A camera mast has one square aluminium tube sliding inside another. Pads fill the gap between them. One and the same pad must serve in two places: fixed inside the outer tube at its top end, and fixed outside the inner tube at its bottom end.

Measured from the end and the face of the tube that carries the pad:
- Gap between the tubes: 5.0 mm. Flat faces: 64 mm wide. Tube wall: 4 mm.
- A plate closes the tube's end. It has a pocket 60.3 mm wide and 3 mm deep, with corners rounded 1.6 mm, reaching 3 mm over the wall and open towards the other tube.
- No screw or glue may be needed, and a worn pad must be replaceable.
- Stroke 400 mm at 18 mm/s, dry, with some dust.
- Pressed with 140 N while sliding, by a sprung pad on the tube's opposite side, which takes up what the tubes vary in size; up to 750 N when someone pushes the mast.

Make 600 a year.

Acetal slides dry on anodised aluminium and hardly swells in the wet, so the pad needs no grease. At 600 a year it is milled, which also holds the thickness that matters: 4.97 mm in a 5.0 mm gap.

The pad is 50 mm long and 60 mm wide, just inside the flat. Even 750 N is then only 750 / 3,000 = 0.25 MPa, so wear will be slow. To hold it without screws, one end carries a lip 3 mm thick that stands 2 mm past the back face. The lip hooks over the end of the tube's wall and lies in the plate's pocket, which traps it in both directions of travel. Taking the plate off frees the pad. The edges of the sliding face are chamfered 0.8 mm, so that they ride over dust and the tube enters easily. The same hook fits either tube, because both walls are 4 mm thick.

The two corners at the lip's tip are chamfered 1 mm, because the pocket's are rounded 1.6 mm: square ones would leave only 0.03 mm a side instead of 0.15 mm. The sprung pads, which the same program draws with sprung = True, get the same chamfer. With square corners they could back off by only about 0.1 mm instead of 0.8 mm. Backed off 0.8 mm, their chamfer starts 2 + 0.8 - 1 = 1.8 mm over the wall, where the pocket's rounding takes only 0.05 mm of the 0.15 mm.

The part in CadQuery (millimetres):

```python
"""Guide pad. The tube's end is at y = 0; z = 0 is the sliding face, and the tube's face lies at z = 4.97. Each solid pad faces a sprung one, which presses with 140 N and follows the extrusions' size, bow and twist, and the wear, by 0.8 either way.
The mast's eight pads, four solid and four sprung, drag with 170 N, and the mast stands without play up to 22 N m."""

import cadquery as cq

PAD = (50, 60, 4.97)
PAD_LIP = (2, 3)
PAD_LIP_CHAMFER = 1  # clears the pocket's corners, which are rounded 1.6
PAD_LEAD_IN = 0.8

length, width, t = PAD
lip = PAD_LIP[1]
pad = (
    cq.Workplane("YZ")
    .polyline([(-lip, 0), (length, 0), (length, t), (0, t), (0, t + PAD_LIP[0]), (-lip, t + PAD_LIP[0])])
    .close()
    .extrude(width / 2, both=True)
    .edges("<Z")
    .chamfer(PAD_LEAD_IN)
    .edges("|Y and >Z")
    .chamfer(PAD_LIP_CHAMFER)  # the two corners at the lip's tip
)

result = pad
```
